An air cylinder that hangs nose down lifts a frame below a mounting plate, and this part holds the cylinder above that plate. The plate is 15 mm thick with an M30 x 1.5 thread right through; count heights from its upper face. The cylinder's nose is also M30 x 1.5 and 26 mm long. With the piston drawn in, the rod's lock nut, 16.5 mm across flats, has its outer face 41 mm below the nose's shoulder. A push rod 20 mm thick is screwed on there and rises to a height of 84 mm. The force along the axis is up to 482 N pushing and 415 N pulling. One goes into each of 40 machines a year.

Everything here lies on one axis, so the part is a turned tube of 6061 with a thread at each end.

The push rod's top at 84 mm and the 41 mm to the shoulder set the height of the body: 125 mm. A 22 mm bore leaves 1 mm round the rod and also passes the lock nut, which measures 19 mm over its corners.

The upper thread is 29 mm deep for a 26 mm nose, so the cylinder seats on its shoulder. With a 44 mm body, 7 mm of wall remains round that thread.

The lower stub fills the 15 mm plate. A relief groove 3 mm long lets the body seat flat. It is the weakest section, 27.8 mm outside and 22 mm inside, or 227 mm²: 482 / 227 = 2.1 MPa.

The part in CadQuery (millimetres):

```python
"""Cylinder stand. It carries the flap cylinder, and the push rod rises into it."""

import cadquery as cq

LEAD_IN = 0.5
THICK_PLATE = 15
CYLINDER = {32: dict(nose=30, nose_l=26)}  # ISO 6432 pattern
FINE = 1.5
GUIDE_ROD = 20
FLAP_STAND_D = 44
FLAP_STAND_H = 125


def tap(d, depth, pitch):
    """A blind thread, drilled three pitches deeper; its mouth is at the origin and it runs down."""
    core, floor = d - pitch, depth + 3 * pitch
    return (
        cq.Workplane("XZ")
        .polyline([
            (0, 0),
            (d / 2, 0),
            (d / 2, -depth),
            (core / 2, -depth),
            (core / 2, -floor),
            (0, -floor - 0.3 * core),
        ])
        .close()
        .revolve(360, (0, 0, 0), (0, 1, 0))
    )


c = CYLINDER[32]
RELIEF_D = c["nose"] - 2.2
RELIEF_L = 3  # the groove at the end of a thread

stand = (
    cq.Workplane("XY")
    .circle(FLAP_STAND_D / 2)
    .extrude(FLAP_STAND_H)
    .faces(">Z").edges().chamfer(LEAD_IN)
    .faces("<Z").workplane()
    .circle(RELIEF_D / 2)
    .extrude(RELIEF_L)
    .faces("<Z").workplane()
    .circle(c["nose"] / 2)
    .extrude(THICK_PLATE - RELIEF_L)
    .faces("<Z").edges().chamfer(LEAD_IN)
    .faces("<Z").workplane()
    .hole(GUIDE_ROD + 2)
    .cut(tap(c["nose"], c["nose_l"] + 3, FINE).translate((0, 0, FLAP_STAND_H)))
)

result = stand
```
